- Takes 630 A from the moving stem of a vacuum interrupter into a flexible braid, and travels 10 mm with the stem.
- Datum: the stem's axis and lower end. The stem is copper, 24 mm thick, with a 4 mm keyway on one side, a quarter turn from the braid; the joint's middle lies 12 mm above its end.
- With the stem at the top of its travel, a resin skirt hangs down to 25 mm above its end.
- Braid: its end is 56 mm wide and 5 mm thick, with two 9 mm holes 40 mm apart, one each side of the axis. It lies 25 mm from the axis.
- Opposite, a separate cap grips the stem. Its back is 22 mm from the axis, with two 9 mm holes in line with the braid's.
- All bolts are M8, with 2 mm washers. The braid is fitted on the bench; later only the cap's side can be reached.
- It enters the tank through a 116 mm port.
- Dry air. 2,400 a year.

Current decides the material: copper, which keeps the pressed joints low in resistance.

The block is half of a split clamp, 56 mm wide like the braid and 22 mm high, which leaves 2 mm under the skirt. Its half-round saddle touches about 770 mm² of the stem, or 0.8 A/mm². The flat back gives the braid about 970 mm² after holes and rounded corners.

The front stops 0.5 mm short of the axis. With the cap's equal share, 1 mm stays open, so the bolts squeeze the stem and not the two halves.

Two holes are tapped M8 right through, and each serves two bolts. From the back an M8 x 20 passes washer and braid and enters 13 mm. From the front an M8 x 35 passes washer and cap and enters 10.5 mm. The block is 24.5 mm deep there, so the tips stay 1 mm apart. The braid can therefore be fitted first, and the cap later from its own side.

It is milled from flat bar.

CAD program (CadQuery, mm):

```python
"""Stem clamp. Tapped M8 through. It is bolted to the braid on the bench, and comes in through the port with it.
The origin is on the stem's axis, 12 mm above the stem's lower end."""

import cadquery as cq

STEM_D = 24
STEM_PAD = 25
STEM_CLAMP_W = 56
STEM_CLAMP_H = 22
PINCH_GAP = 1
STEM_CLAMP_BOLTS = 40
CLAMP_BOLT = 8

reach = STEM_PAD
hole = CLAMP_BOLT

# One half of the clamp round the moving stem; its back looks along +x.
half = (
    cq.Workplane("XY", origin=(PINCH_GAP / 2, 0, 0))
    .box(reach - PINCH_GAP / 2, STEM_CLAMP_W, STEM_CLAMP_H, centered=(False, True, True))
    .edges("|Z and <X").fillet(2)
    .edges("|Z and >X").fillet(3)
)
stem = cq.Workplane("XY").circle(STEM_D / 2).extrude(STEM_CLAMP_H, both=True)
bolts = (
    cq.Workplane("YZ")
    .rarray(STEM_CLAMP_BOLTS, 1, 2, 1)
    .circle(hole / 2)
    .extrude(30)
)

result = half.cut(stem).cut(bolts)
```
